What returns the keys of this toy robot, and makes their contacts, is one sheet on the circuit board. Take the middle of the board's face as datum, heights outward.

The board is 73 × 42. Eight keys stand at x ±9.6 and ±28.8, y ±9.5. Each has a round boss, 4.4 across, 5.4 above the board at rest, and travels 1.7. Its two feet, 3 wide, land on the board 7.15 above and below the key's centre. Under each centre the board has a contact comb, to be bridged by a bought carbon pill, 3 across and 0.5 thick. The contact must close at least 0.5 before the key bottoms, as children press off centre.

Posts 4.5 across reach the board at x ±19.2, y ±16.6. Bars 1.45 × 6 end 1 mm above it at x 0 and ±19.2, y ±9.5.

The robot tips at 1.5 N on a key, so stay clearly below that. We need 100,000 a year.

One silicone sheet does the work of eight springs and eight switches. It is pressed in a mould over the carbon pills, which leaves them fixed in their domes.

The base is 70 by 35 and 1 mm thick, so the bars just hold it flat. It has notches in its edge for the posts and slots, 4.4 by 2.8, for the keys' feet, which therefore stop on the board and not on rubber. The outer eight slots reach 18.05 from the middle. They would break through the edge of a base 36 high by 0.05, and leave thin hooked tips that would tear. At 35 the base ends at 17.5, and these slots are clean open notches.

Each dome is 5.7 high where the key leaves 5.4. That 0.3 of preload keeps the keys from rattling. The pill hangs 1.1 above the board as moulded, so it closes after 0.8 of travel and leaves 0.9 for a tilted key.

The force comes from the cone's web, 0.5 thick at 45 degrees. In 40 Shore A I expect it to give at about 1 N, to be measured on first pressings. Grooves 1.5 wide and 0.3 deep under each column let the domes breathe.

The model, in CadQuery:

```python
"""Key mat. z = 0 on the board. Each dome stands a little taller than the room under its key, and breathes through a groove."""

import math
import cadquery as cq

BOSS = 4.8
SIDES = (1, -1)
KEY_D = 15.6
KEY_PITCH_X = 19.2
KEY_PITCH_Z = 19
KEYS = [((column - 1.5) * KEY_PITCH_X, (0.5 - row) * KEY_PITCH_Z) for row in range(2) for column in range(4)]
KEY_FLANGE_T = 1
KEY_WALL = 1.3
KEY_FOOT_W = 3
PLATE_T = 3
MAIN_DEPTH = 9.4
MAT = (70, 35)  # low enough that the outer slots for the keys' feet are open notches
MAT_T = 1
PILL_D, PILL_T, PILL_PROUD, PILL_GAP = 3, 0.5, 0.2, 1.1  # a pill closes its comb 0.9 before its key bottoms, so that a tilted key closes it too
MAT_WEB, MAT_PRELOAD, MAT_VENT = 0.5, 0.3, (1.5, 0.3)
MAIN_SCREWS = [(s * KEY_PITCH_X, t * 16.6) for s in SIDES for t in SIDES]

top, tip, back = MAIN_DEPTH - PLATE_T - KEY_FLANGE_T + MAT_PRELOAD, PILL_GAP + PILL_PROUD, PILL_GAP + PILL_T
web = MAT_WEB * math.sqrt(2)  # across, at 45 degrees
one = (
    cq.Workplane("XZ")
    .polyline([(0, back), (PILL_D / 2, back), (PILL_D / 2, tip), (1.85, tip), (1.9, 3), (2.2, 3), (4.4, MAT_T - 0.2), (4.5, 0), (5.4, 0), (5.4, MAT_T), (4.2 + web, MAT_T), (2.6, 2.6 + web), (2.5, top), (0, top)])
    .close()
    .revolve(360, (0, 0, 0), (0, 1, 0))
)
domes = cq.Workplane("XY").pushPoints(KEYS).eachpoint(lambda loc: one.val().moved(loc))
feet = (
    cq.Workplane("XY")
    .pushPoints([(x, y + s * (KEY_D - KEY_WALL) / 2) for x, y in KEYS for s in SIDES])
    .rect(KEY_FOOT_W + 1.4, 2.8)
    .extrude(MAT_T)
    .edges("|Z")
    .fillet(0.6)
)

mat = (
    cq.Workplane("XY")
    .rect(*MAT)
    .extrude(MAT_T)
    .edges("|Z")
    .fillet(5)
    .pushPoints(KEYS)
    .circle(10.4 / 2)
    .cutBlind(MAT_T)
    .union(domes)
    .pushPoints(MAIN_SCREWS)
    .circle(BOSS / 2)
    .cutBlind(MAT_T)
    .cut(feet)
    .pushPoints([(x, 0) for x, y in KEYS if y > 0])
    .rect(MAT_VENT[0], MAT[1])
    .cutBlind(MAT_VENT[1])
)

result = mat
```
